The right door of a cart's electrical cabinet is a 2 mm sheet steel pan, 690 mm high and 20 deep, and its single lock sits near mid-height. The lock pulls with 190 N, but the foam at the door's top and foot has to be pressed in as well. This part spreads the pull.

- It goes on the door's inner face, upright, beside the lock. Across the door there are 39 mm free, between a sealing strip and the lock's nut.
- The cabinet's centre bar is 24 mm from the door's inner face when shut.
- The foam gasket's inner edges are 335 mm above and below the door's middle; stay clear of them.
- The door's outside is visible and painted, so no screw heads.
- 40 a year.

The door's flat sheet would give at the lock and leave the foam loose at top and foot. A channel, 30 mm wide and 20 deep, of 2 mm DC01, is far stiffer than the sheet. Taken alone, with 190 N in its middle, it bows about 0.8 mm over its length.

Its web lies on the door and is spot welded, which leaves no heads outside. The legs point into the cabinet and end 4 mm short of the centre bar. Thirty millimetres fit the free strip with about 4 or 5 to spare on each side.

At 600 mm it carries the pull close to the door's top and foot, and still ends 35 mm short of the gasket.

It is the same sheet as the door, so both weld and paint alike. Laser cut and folded twice; with legs this deep on a narrow web, the second fold needs a gooseneck punch.

The part in OpenSCAD (millimetres):

```openscad
// Door stiffener. Spot welded by its web, it carries the lock's pull to the door's top and foot.

$fn = 96;

SHEET = 2;
STIFFENER = [30, 20, 600];

wide = STIFFENER[0];
deep = STIFFENER[1];
length = STIFFENER[2];
bend = SHEET;  // inside radius
eps = 0.01;

// A rectangle from y0 to y1, centred on x = 0, with its two lower corners rounded.
module trough(width, y0, y1, radius) {
    hull() {
        for (side = [-1, 1])
            translate([side * (width / 2 - radius), y0 + radius])
                circle(r = radius);
        translate([-width / 2, y0 + radius])
            square([width, y1 - y0 - radius]);
    }
}

// The section of the bent sheet, t thick, with inside radius r.
module folded(t, r) {
    difference() {
        trough(wide, 0, deep, r + t);
        trough(wide - 2 * t, t, deep + eps, r);
    }
}

rotate([90, 0, 0])
    linear_extrude(height = length, center = true)
        folded(SHEET, bend);
```
